Two wheels throw 40 mm table tennis balls out of this part, which also carries both wheel drives. Measure from the point midway between the wheels, along the balls' path.

- Wheels: 64 mm across, 15 wide, with axes 50.5 mm above and below.
- Drive brackets: saddles for a 50 mm round, held by M4 screws in both sides, 20 mm ahead and 27 behind.
- Ball stop: an M5 spring plunger in the right side, 41 behind.
- Bearing: a plastic bush of 50.15 mm bore, from 44.5 to 64.8 behind, where it has a floor. The part turns in it by 90° each way.
- At 54.5 behind, an M5 lock screw presses inward from the side. An M5 keeper from below ends at radius 23.2 and must hold the part in.

The head weighs 0.8 kg. Looks count; 2,000 a year.

Aluminium tube of 50 x 4 mm fits the saddles and leaves a 42 mm bore, 2 mm over the ball. The 4 mm wall also gives the M4 screws nearly six turns of thread, so no nuts are needed inside the ball's way.

Top and bottom are slotted, 17 mm wide and 42 long. Where a wheel cuts the outside of the tube its chord is 39 mm, so it runs with at least 1 mm free all round. The sides stay whole and carry the brackets.

The rear end is turned to 49.9 mm, for 0.25 mm play in the bush, and stops 0.3 mm short of its floor. A groove 5.4 mm wide takes both M5 screws. Its floor is 45 mm across, 0.7 mm clear of the keeper, so the barrel turns freely but cannot slide out. The 1.5 mm of wall left there is its thinnest section.

The length is 100 mm. Turning, two slots and a few holes finish it, then anodising.

The model, in CadQuery:

```python
"""Barrel."""

import cadquery as cq

ROLL_LOCK_Y = -28.5
NIP_Y = -83  # the point midway between the wheels; this and ROLL_LOCK_Y are measured from the axis on which the head tilts, 83 behind that point
BARREL_D, BARREL_BORE, BARREL_ENDS, BARREL_JOURNAL, BARREL_SLOT = 50, 42, (-35.5, 64.5), (49.9, 44), (17, 42, 3)
BARREL_GROOVE = (45, 5.4, ROLL_LOCK_Y - NIP_Y)  # diameter, width, middle
PLUNGER_Y = 41
CARRIER_SCREW_YS = (-20, 27)

(muzzle, breech), (groove, width, middle), (journal, shoulder) = BARREL_ENDS, BARREL_GROOVE, BARREL_JOURNAL
r, j, bore = BARREL_D / 2, journal / 2, BARREL_BORE / 2

barrel = (
    cq.Workplane("XY")
    .polyline([
        (bore, muzzle + 0.5), (bore + 0.5, muzzle), (r - 0.5, muzzle), (r, muzzle + 0.5),
        (r, shoulder), (j, shoulder),
        (j, middle - width / 2), (groove / 2, middle - width / 2),
        (groove / 2, middle + width / 2), (j, middle + width / 2),
        (j, breech - 0.6), (j - 0.6, breech), (bore + 1, breech), (bore, breech - 1),
    ])
    .close()
    .revolve(360, (0, 0, 0), (0, 1, 0))
)

slot_w, slot_l, slot_r = BARREL_SLOT
slot = cq.Workplane("XY").box(slot_w, slot_l, BARREL_D + 2).edges("|Z").fillet(slot_r)

carrier_screws = (
    cq.Workplane("YZ")
    .pushPoints([(y, 0) for y in CARRIER_SCREW_YS])
    .circle(4 / 2)
    .extrude(r + 1, both=True)
)
plunger = cq.Workplane("YZ").center(PLUNGER_Y, 0).circle(5 / 2).extrude(r + 1)

result = barrel.cut(slot).cut(carrier_screws).cut(plunger)
```
